A robot's column is a steel box, 241.3 × 292.1 mm inside with 9.5 mm corner radii and a raised weld seam. Torque of 3,450 N·m enters through two rails on one wall, 15 kN each way, and tries to lean the section into a diamond. We want stiffeners inside to keep it square, five to a column, 1,000 a year.

They go in from the open top, up to 2.7 m down. After that they can be welded in only through Ø16 holes: two in each 292 mm wall, 84 mm either side of its middle, and two in each 241 mm wall, 60 mm either side. Their centres are 32 mm above the stiffener's underside.

A cable bundle of Ø44 rises 25.4 mm in front of the box's centre. Some stiffeners carry a clamp for it on two M6 screws, 82 mm apart front to back. A switch lead must also pass beside the bundle.

The stiffener has to slide down a rough tube and yet end up tied to all four walls. So it is a pan, laser-cut from 4.76 mm S235, with eight tabs bent up square, one behind each hole.

The tabs are 50 mm wide and 45 mm high, and clear the walls by 2.5 mm on the way in. The floor stays 17 mm from the walls, free of seam and corners. A 5.5 mm pilot in each tab takes a tapping screw through the Ø16 hole. The screw sets the height and draws the tab out to the wall, leaning 4.2°; then the hole is welded full from outside.

A Ø50 hole passes the bundle, with two tapped M6 holes beside it for the clamp. Two Ø64 holes, 82 mm either side of the middle, lighten the floor and pass the switch lead. All five are alike, so any of them can take a clamp.

CAD program (CadQuery, mm):

```python
"""Diaphragm. As it sits, with its tabs drawn out to the walls. It is made with them square.

The origin is on the cable bundle's axis, at the underside. +X runs to the back, +Z up, and the box's centre is at x = 25.4.
"""

import math
import cadquery as cq


def grid(xs, ys):
    return [(x, y) for x in xs for y in ys]


def both(v):
    return (-v, v)


CLAMP_SCREWS, CLAMP_THREAD = grid(both(41), (0,)), 6
TUBE_DEEP = 254
TUBE_WIDE = 304.8
TUBE_WALL = 6.35
TUBE_FRONT, TUBE_SIDE = -101.6, TUBE_WIDE / 2
TUBE_MIDDLE = TUBE_FRONT + TUBE_DEEP / 2
DIAPHRAGM_THICK = 4.76
DIAPHRAGM_GAP = 2.5
DIAPHRAGM_CORNER = 10
DIAPHRAGM_WAYS, DIAPHRAGM_WAY = grid((TUBE_MIDDLE,), both(82)), 64
TAB_WIDE, TAB_HIGH, TAB_BEND, TAB_ROOT, TAB_LEAN, TAB_PILOT = 50, 45, 7, 3, 4.2, 5.5
PLUG_WELD_Z = 32
TUBE_WALLS = [(0, TUBE_DEEP / 2 - TUBE_WALL, 84), (90, TUBE_SIDE - TUBE_WALL, 60), (180, TUBE_DEEP / 2 - TUBE_WALL, 84), (270, TUBE_SIDE - TUBE_WALL, 60)]
EXIT_HOLE = 50


def tab_start(inside):
    """Where a tab's bend begins, from the tube's middle."""
    return inside - DIAPHRAGM_GAP - DIAPHRAGM_THICK - TAB_BEND


def diaphragm_floor():
    deep, wide = [2 * (tab_start(inside) - TAB_ROOT) for _, inside, _ in TUBE_WALLS[:2]]
    return (
        cq.Workplane("XY")
        .center(TUBE_MIDDLE, 0)
        .rect(deep, wide)
        .extrude(DIAPHRAGM_THICK)
        .edges("|Z")
        .fillet(DIAPHRAGM_CORNER)
        .faces(">Z")
        .workplane(origin=(0, 0, 0))
        .pushPoints([(0, 0)])
        .hole(EXIT_HOLE)
        .pushPoints(DIAPHRAGM_WAYS)
        .hole(DIAPHRAGM_WAY)
        .pushPoints(CLAMP_SCREWS)
        .hole(CLAMP_THREAD)
    )


def diaphragm_tab(lean):
    """From the start of its bend toward +X and up, leaning out by so many degrees."""
    outside, middle = TAB_BEND + DIAPHRAGM_THICK, TAB_BEND + DIAPHRAGM_THICK / 2
    straight = TAB_HIGH - outside + middle * math.radians(lean)
    bend = math.radians(90 - lean)

    def on_bend(radius, angle):
        return (radius * math.sin(angle), outside - radius * math.cos(angle))

    tab = (
        cq.Workplane("XZ")
        .moveTo(-TAB_ROOT, 0)
        .lineTo(0, 0)
        .threePointArc(on_bend(outside, bend / 2), on_bend(outside, bend))
        .polarLine(straight, 90 - lean)
        .polarLine(DIAPHRAGM_THICK, 180 - lean)
        .lineTo(*[a + straight * b for a, b in zip(on_bend(TAB_BEND, bend), (0, 0))])
        .threePointArc(on_bend(TAB_BEND, bend / 2), (0, DIAPHRAGM_THICK))
        .lineTo(-TAB_ROOT, DIAPHRAGM_THICK)
        .close()
        .extrude(TAB_WIDE / 2, both=True)
    )
    pilot = (
        cq.Location((0, 0, outside))
        * cq.Location((0, 0, 0), (0, 1, 0), lean)
        * cq.Location((middle, 0, straight - TAB_HIGH + PLUG_WELD_Z))
        * cq.Location((0, 0, 0), (0, 1, 0), 90)
    )
    return tab.cut(cq.Workplane(cq.Plane(pilot)).circle(TAB_PILOT / 2).extrude(DIAPHRAGM_THICK, both=True))


tab = diaphragm_tab(TAB_LEAN)
diaphragm = diaphragm_floor()
for turn, inside, apart in TUBE_WALLS:
    for v in both(apart):
        diaphragm = diaphragm.union(
            tab.translate((tab_start(inside), v, 0))
            .rotate((0, 0, 0), (0, 0, 1), turn)
            .translate((TUBE_MIDDLE, 0, 0))
        )

result = diaphragm
```
